An air cylinder opens and closes one sliding side of a pallet magazine, and a lug joins its rod to that side. The rod's axis runs parallel to a 20 mm steel side plate, 96 mm from its face. The rod ends in an M10 thread, of which 10 mm stand beyond the lock nut. The plate has two 6.6 mm holes in line with the rod, 7.5 and 22.5 mm beyond the lock nut's face, for M6 × 35 screws from the far side. The cylinder has a 40 mm bore and works at 6 bar in both directions. Eighty lugs a year are needed, in a dry hall.

At 6 bar a 40 mm piston pushes with 754 N, and the 96 mm offset turns that into 72 N m at the plate. The lug is therefore a short cantilever, and a solid bar is its simplest form: S235 flat of 30 × 25 mm, sawn to 112 mm, drilled and tapped, then zinc plated.

The 30 mm side lies along the push, where it resists bending: 72 N m on 3,750 mm³ is 19 MPa. The same 30 mm gives the two M6 screws their footing. Preloaded to about 9 kN each, they keep the joint shut up to 18 kN × 5 mm = 90 N m.

The M10 hole is 13 mm deep for 10 mm of rod thread. The M6 holes are 16 mm deep, for the 15 mm that pass the plate. The bar runs on 16 mm past the rod's axis, which leaves 11 mm of steel beyond the thread.

The model, in CadQuery:

```python
"""Side lug. The cylinder's rod is screwed in at the origin, along Z; the side plate lies at -X."""

import cadquery as cq

PITCH = {3: 0.5, 4: 0.7, 5: 0.8, 6: 1, 8: 1.25, 10: 1.5, 12: 1.75, 16: 2, 20: 2.5, 24: 3}  # ISO 261 coarse
TAP_DRILL = {3: 2.5, 4: 3.3, 5: 4.2, 6: 5, 8: 6.8, 10: 8.5, 12: 10.2, 16: 14, 20: 17.5, 24: 21}
CAR_H = 36  # height of the side rail's carriage
YOKE = 120
SIDE_LUG = (30, 25)


def tapped(places, m, depth):
    """Blind tapped holes at the places on the workplane. The drill goes three pitches further."""
    return places.cboreHole(TAP_DRILL[m], m, depth, depth + 3 * PITCH[m])


(width, height), reach = SIDE_LUG, CAR_H + YOKE / 2
part = cq.Workplane("XY", origin=(-reach, 0, 0)).box(reach + 16, height, width, centered=(False, True, False))
part = tapped(part.faces("<Z").workplane(origin=(0, 0, 0)), 10, 13)
part = tapped(part.faces("<X").workplane(origin=(-reach, 0, width / 2)).rarray(1, width / 2, 1, 2), 6, 16)

result = part
```
